- Two of these carry a full brew kettle, so 20,000 are needed a year.
- Each is welded to two flats, 11 mm across and 112 mm apart, that face straight out from the pot. Datum: the point midway between them, in their plane.
- Between the flats the bracket bulges 5 mm further out.
- The lid's edge overhangs 15 mm out from the datum, 75 mm above it.
- A soft grip, reaching about 9 mm from the core's axis, is moulded over the bar and the first 18 mm of each leg. The mould needs plain straight metal beyond it.
- Fingers need 30 mm between grip and bracket. Nothing may reach more than 85 mm out.
- Load: 450 N upward at the middle of the grip.
- Steam and cleaners, 100 °C.

Each leg takes 225 N. I use 8 mm bright drawn 304 rod, which yields at 400 MPa, bent into one loop.

From the welds the ends run straight out, then the legs rise at 38°. That puts the bar 50 mm out and 23 mm up, with 36 mm for the fingers. Level legs of the same length would reach 58 mm and load the rod more.

Welding takes away the drawn strength, so the ends are upset to 10 mm collars, 2 mm long. At the weld the bending stress is 225 × 50 / 98 mm³ = 115 MPa, which even annealed 304 bears. Just past the collar the 8 mm rod sees 215 MPa, so the weld's heat must stay within the collar. A 6 mm rod would see about 510 and bend.

The bends have 16 and 14 mm radii on the axis. About 14 mm of straight leg stays bare beyond the grip, for its mould to shut on.

The part in CadQuery (millimetres):

```python
"""Side handle.

The origin is the middle of the bar's axis, not the brief's datum. The bar lies along x and the legs run toward -y.
On the pot, straight out is (0, cos 38°, -sin 38°) and up is (0, sin 38°, cos 38°).
"""

from math import cos, radians, sin, tan
import cadquery as cq

ROD, ROD_BEND, ROD_KNEE = 8, 16, 14  # bright drawn rod, which yields at 400 MPa
SIDE_SPAN = 112
SIDE_RISE = 38
SIDE_LEG = 37
SIDE_STUB = 21
COLLAR_D, COLLAR_H = 10, 2  # the upset ends that are welded to the bracket's flats and take the weld's heat


def both_sides(points):
    """A line of points on +x, with its mirror image before it."""
    return [cq.Vector(-p.x, p.y, p.z) for p in reversed(points)] + points


def bent(points, radii):
    """The centre line of a rod through the points, bent at each with its radius."""
    edges = []
    start = points[0]
    for before, corner, after, radius in zip(points, points[1:], points[2:], radii):
        back = (before - corner).normalized()
        ahead = (after - corner).normalized()
        setback = radius / tan(back.getAngle(ahead) / 2)
        bend_start = corner + back * setback
        bend_end = corner + ahead * setback
        edges.append(cq.Edge.makeLine(start, bend_start))
        edges.append(cq.Edge.makeTangentArc(bend_start, back * -1, bend_end))
        start = bend_end
    edges.append(cq.Edge.makeLine(start, points[-1]))
    return cq.Wire.assembleEdges(edges)


def side_handle_points():
    """Shoulder, knee and tip of the rod's axis on +x."""
    knee = cq.Vector(SIDE_SPAN / 2, -SIDE_LEG, 0)
    stub = cq.Vector(0, -cos(radians(SIDE_RISE)), sin(radians(SIDE_RISE))) * SIDE_STUB
    return [cq.Vector(SIDE_SPAN / 2, 0, 0), knee, knee + stub]


HANDLE_BENDS = [ROD_KNEE, ROD_BEND, ROD_BEND, ROD_KNEE]

points = both_sides(side_handle_points())
path = bent(points, HANDLE_BENDS)

# planes at the two tips, facing into the rod
first_end = cq.Plane(origin=points[0], normal=points[1] - points[0])
last_end = cq.Plane(origin=points[-1], normal=points[-2] - points[-1])

handle = cq.Workplane(first_end).circle(ROD / 2).sweep(path)
for end in (first_end, last_end):
    handle = handle.union(cq.Workplane(end).circle(COLLAR_D / 2).extrude(COLLAR_H))

result = handle
```
